A floor robot's drive wheel needs an axle; 400,000 are used a year. It runs in two bushes with 4.05 mm bores. Measured from the axle's inner end, the first bush ends at 3.7 mm and the second covers 9.8 to 13.8 mm. A plastic gear is pressed on between them, and a plastic wheel hub beyond them, from 21 to 32 mm. The gear goes on first, and then the second bush has to pass over the outer end. The floor load acts at 24 mm: up to 24.5 N when the robot is set down on one wheel. The drive's peak torque is 0.4 N m. Floors are dry, with some damp dirt.

Bending is worst at the outer bush's face: 24.5 N x 10.2 mm = 250 N mm, or 40 MPa in a 4 mm shaft. Stainless 304 carries that easily and doesn't rust in damp dirt. At this volume the axle is headed from wire, which gives collar and step without cutting.

Both press fits need a knurl, and a knurl stands proud of its shaft. For the gear I upset a collar of 5 mm diameter, from 3.95 to 9.5 mm, between the bushes. For the hub the end is reduced to 3.5 mm from 21 mm outward. On a plain 4 mm end the knurl would not pass the 4.05 mm bush.

The reduced end takes the full torque at 400 / 8.4 = 48 MPa, still low. Both ends have 0.4 mm chamfers, and the whole length is 32 mm.

The model, in CadQuery:

```python
"""Axle."""

import cadquery as cq

FACE = 3
TIER = 3.5
FIRST_TIER = 2.3
WHEEL_Y = 112.5
AXLE_D = 4
AXLE_END_D = 3.5
AXLE_SEAT_D = 5
AXLE_LENGTH = 32
HUB_SEAT = 6
ARM_Y = 89.5
ARM_STEP = 7


def tier(k):
    return FIRST_TIER + k * TIER


BUSH_Z = ARM_STEP + 0.7


def gear_seat():
    """Where the axle's gear sits, measured from its inner end."""
    return [z - BUSH_Z - 0.3 for z in (tier(3) - 0.85, tier(3) + FACE + 1.7)]


def axle_profile():
    """Knurled on a collar for the gear, and on its end for the hub. That end is stepped down, so that its knurl passes the bush."""
    r, end, seat = AXLE_D / 2, AXLE_END_D / 2, AXLE_SEAT_D / 2
    step = WHEEL_Y + HUB_SEAT - ARM_Y - BUSH_Z - 0.3
    a, b = gear_seat()
    return [
        (0, 0),
        (r - 0.4, 0),
        (r, 0.4),
        (r, a),
        (seat - 0.3, a),
        (seat, a + 0.3),
        (seat, b),
        (r, b),
        (r, step - 0.5),
        (end, step),
        (end, AXLE_LENGTH - 0.4),
        (end - 0.4, AXLE_LENGTH),
        (0, AXLE_LENGTH),
    ]


axle = cq.Workplane("XZ").polyline(axle_profile()).close().revolve(360, (0, 0), (0, 1))

result = axle
```
